The air hose of a table-top pump unit is plugged in and out by the user, and this is the fitting on the hose's end. Take the face of the unit's socket as datum. Its bore is 7.5 mm across and 6 mm deep, with a lead-in at the mouth that narrows from 8.9 mm over the first 1.2 mm, and it seals on a 5 x 1.5 mm O-ring at up to 120 kPa, or 55 kPa of vacuum. An M12 x 1 union nut, 11 mm inside its thread, must pull the fitting against that face and turn freely on it. The nut's lip is bored 8 mm, is 1.5 mm thick and starts 3 mm behind the face. Behind the nut follows the 8 x 5 mm polyurethane hose, fastened with a crimped ferrule. Volume is 30,000 a year.

Every surface is round about one axis and the O-ring groove must be smooth, so I turn the part from free-cutting brass bar. A moulded one would have a parting line across the seal.

The nose is 7.4 mm across and 5.5 mm long, which leaves 0.5 mm at the bottom of the bore. Its groove is 5.1 mm across and 2 mm wide. The gap to the bore is 1.2 mm, so the 1.5 mm cord is squeezed by a fifth, and the ring stays on the plug when it is pulled out.

A collar of 10.6 mm seats on the socket's face. It passes inside the nut's thread, and the 8 mm lip catches it by 1.3 mm all round. The 7.6 mm neck behind it lets the nut spin without twisting the hose.

Two square-backed barbs, 6 mm over a 5.4 mm stem, grip the hose under the ferrule. The 3 mm bore leaves about 1 mm of wall under the groove.

CAD program (CadQuery, mm):

```python
"""Hose plug. Its collar (z = 0) seats on the socket's face; the O-ring is captive in the nose's groove, and the socket's bore squeezes it by a fifth."""

import cadquery as cq

HOSE_BORE = 5
BARB_L, BARB_LAND, BARB_GRIP, BARB_RISE = 5.5, 2.5, 0.4, 0.6
TAIL_BARBS = 2
NOSE_D, NOSE_L, PLUG_COLLAR_D, PLUG_COLLAR_L, PLUG_NECK_D, PLUG_NECK_L, PLUG_BORE = 7.4, 5.5, 10.6, 3, 7.6, 2.5, 3
GROOVE_D = 5.1
GROOVE_W = 2
GROOVE_AT = 3
BREAK = 0.7


def turned(points):
    """A body of revolution about Z from (r, z) corners."""
    return cq.Workplane("XZ").polyline(points).close().revolve(360, (0, 0, 0), (0, 1, 0))


def barb_line(bore, count=1):
    """(r, z) from root to tip of a nipple for a tube of that bore; each barb has a square back."""
    stem = (bore + BARB_GRIP) / 2
    barbs = [corner for k in range(count) for corner in ((stem, k * BARB_L), (stem, k * BARB_L + BARB_LAND), (stem + BARB_RISE / 2, k * BARB_L + BARB_LAND))]
    return [*barbs, (bore / 2, count * BARB_L)]


def barb(bore, count=1):
    return turned([(0, 0), *barb_line(bore, count), (0, count * BARB_L)])


nose, collar, neck, groove = NOSE_D / 2, PLUG_COLLAR_D / 2, PLUG_NECK_D / 2, [-GROOVE_AT + side * GROOVE_W / 2 for side in (-1, 1)]
plug = (
    turned([(0, -NOSE_L), (nose - 0.4, -NOSE_L), (nose, BREAK - NOSE_L), (nose, groove[0]), (GROOVE_D / 2, groove[0]), (GROOVE_D / 2, groove[1]), (nose, groove[1]), (nose, 0),
            (collar, 0), (collar, PLUG_COLLAR_L), (neck, PLUG_COLLAR_L), (neck, PLUG_COLLAR_L + PLUG_NECK_L), (0, PLUG_COLLAR_L + PLUG_NECK_L)])
    .union(barb(HOSE_BORE, TAIL_BARBS).translate((0, 0, PLUG_COLLAR_L + PLUG_NECK_L)))
    .faces(">Z").workplane(origin=(0, 0, 0))
    .hole(PLUG_BORE)
)

result = plug
```
